Each knee in the wrist of a robotic hand turns on two small ball bearings, pressed into the ends of a printed eye. The knee is closed last: the eye, with its bearings and this part inside, slides sideways into place, and then an M3 screw goes through.

- Bearings: bore 6, width 3, outer faces 7.2 mm apart. The inner ring is 7 mm across, the shields lie 0.2 mm back, and the outer ring's rim starts at 9 mm.
- Set the distance between the inner rings, and centre both on the screw.
- Let the screw clamp the rings between a steel bush on one side and a washer on the other.
- Nothing may stand out beyond the bearings.
- Tilting moment 0.43 N m, about 102 N on each bearing.
- Thirty are needed a year.

Since the knee closes sideways, an axle fixed to either neighbour would be in the way. A loose sleeve that stays within the bearings solves this.

Two journals of 5.99 mm stand on either side of a shoulder. The shoulder is 1.2 mm long, which is 7.2 less two bearing widths. At 8 mm across it covers the inner ring's whole face and stays inside the outer ring's rim, and the recessed shields clear it.

Each journal is 2.8 mm long, 0.2 mm shorter than its bearing. The screw therefore squeezes bush, ring, shoulder, ring and washer, and never the sleeve's ends.

It is turned from stainless 303, because a plastic shoulder would creep under the screw. The bore is 3.1 mm for the M3 screw. Both ends are alike, with 0.3 mm lead-ins, so it cannot be fitted the wrong way round.

CAD program (FreeCAD, mm):

```python
"""Knee sleeve."""

import FreeCAD as App
import Part
from FreeCAD import Vector

PLAY = 0.2  # by which a journal ends short of its bearing's outer face
UPPER_THICK = 6
PIVOT_BEARING = (6, 10, 3)
BEARING_FLANGE_THICK = 0.6
SPACER_OUTSIDE = 8  # between the inner rings
AXLE_BORE = 3.1
AXLE_FIT, AXLE_LEAD_IN = 0.01, 0.3

EYES = {"knee": UPPER_THICK}  # their lengths
SPACERS = {joint: length - 2 * (PIVOT_BEARING[2] - BEARING_FLANGE_THICK) for joint, length in EYES.items()}

# A journal ends short, so that the screw clamps the inner rings.
journal = (PIVOT_BEARING[0] - AXLE_FIT, PIVOT_BEARING[2] - PLAY)
steps, bore = [journal, (SPACER_OUTSIDE, SPACERS["knee"]), journal], AXLE_BORE

cylinders, z = [], 0
for diameter, length in steps:
    cylinders.append(Part.makeCylinder(diameter / 2, length, Vector(0, 0, z)))
    z += length
body = cylinders[0].multiFuse(cylinders[1:]).removeSplitter()
body = body.cut(Part.makeCylinder(bore / 2, z + 2, Vector(0, 0, -1)))

ends = [
    e for e in body.Edges
    if isinstance(e.Curve, Part.Circle)
    and abs(e.Curve.Radius - journal[0] / 2) < 1e-4
    and min(abs(e.CenterOfMass.z), abs(e.CenterOfMass.z - z)) < 1e-4
]
body = body.makeChamfer(AXLE_LEAD_IN, ends)

result = body
Part.show(result)
```
